- Role: holds one end of an upright lifting screw. One block at each end; the lower bearing is fixed and the upper one floats.
- Datum: the screw's axis, at the face toward the lifting carriage.
- Bearing: 608 (8 x 22 x 7 mm), entered from the datum face. At the lower end a 12 mm sleeve passes on through the block.
- Retaining plate at the lower end: two M3 screws, 18 mm either side of the axis.
- Mounting plate: flat face 40 mm from the axis. Two M5 screws come through it, 22 mm either side and 8 mm behind the datum face, and stand 10 mm out.
- Home sensor: threaded M8x1, parallel to the screw, 20 mm toward the plate and 10 mm sideways. It screws through the block and has one lock nut, on the face away from the carriage.
- Rubber stop of 10 mm on the datum face: 20 mm toward the plate, 22 mm to the other side.
- Room: 32 mm either side of the axis.
- Thrust: 200 N.
- Indoors, dry; 400 a year.

Thrust acts 40 mm from the plate, so the block is a short bracket. With the screws at mid-height, 8 mm from the edge it tips on, each carries 200 × 40 / 8 / 2 = 500 N. M5 threads 12 mm deep in 6061 take that.

I mill it from solid, because seat and mounting face must be square to each other. The body is 58 x 60 x 16 mm, with 2 mm of room left on each side.

The 22 mm seat is 7 mm deep, the bearing's own width. Behind it an 18 mm bore leaves a shoulder for the outer ring and lets the sleeve through. M3 holes take the retaining plate, and a hole tapped M8x1 the sensor, whose single nut only locks it. The stop needs only plain face.

At the upper end the same block is turned over and the plate left off, so that bearing can float. Front corners are rounded to 6 mm.

The part in CadQuery (millimetres):

```python
"""Bearing block."""

import cadquery as cq

PITCH = {3: 0.5, 4: 0.7, 5: 0.8, 6: 1, 8: 1.25}


def pair(v, about=0):
    return about - v, about + v


DOOR_T = 43
GAP = 3
FRONT = DOOR_T + GAP
TUBE = 40
LIFT_X = FRONT + TUBE
LIFT_T = 10
LEAD = cq.Vector(136, 68, 0)
LEAD_REACH = LEAD.x - LIFT_X - LIFT_T
BEARING_BLOCK_T = 16
BEARING_BOLT = 22
RETAINER_BOLT = 18
HOME = (-20, 10)


def tapped(point, d, depth):
    """Blind thread along +x, drilled three pitches deeper and ending in the drill's point."""
    drill = d - PITCH[d]
    drill_depth = depth + 3 * PITCH[d]
    return (
        cq.Workplane("XY", origin=point)
        .polyline([
            (0, 0),
            (0, d / 2),
            (depth, d / 2),
            (depth, drill / 2),
            (drill_depth, drill / 2),
            (drill_depth + 0.3 * drill, 0),
        ])
        .close()
        .revolve(360, (0, 0, 0), (1, 0, 0))
    )


part = (
    cq.Workplane("XY", origin=(-LEAD_REACH, 0, -BEARING_BLOCK_T))
    .box(LEAD_REACH + 18, 60, BEARING_BLOCK_T, centered=(False, True, False))
    .edges("|Z and >X")
    .fillet(6)
    .faces(">Z")
    .workplane(origin=(0, 0, 0))
    .cboreHole(18, 22, 7)  # 608 seat, H7
    .pushPoints([(0, y) for y in pair(RETAINER_BOLT)])
    .hole(3)
    .pushPoints([HOME])
    .hole(8)  # tapped M8x1
)

for y in pair(BEARING_BOLT):
    part = part.cut(tapped((-LEAD_REACH, y, -BEARING_BLOCK_T / 2), 5, 12))

result = (
    part.faces(">Z")
    .edges("%CIRCLE")
    .filter(lambda e: abs(e.radius() - 11) < 0.01)
    .chamfer(0.4)
)
```
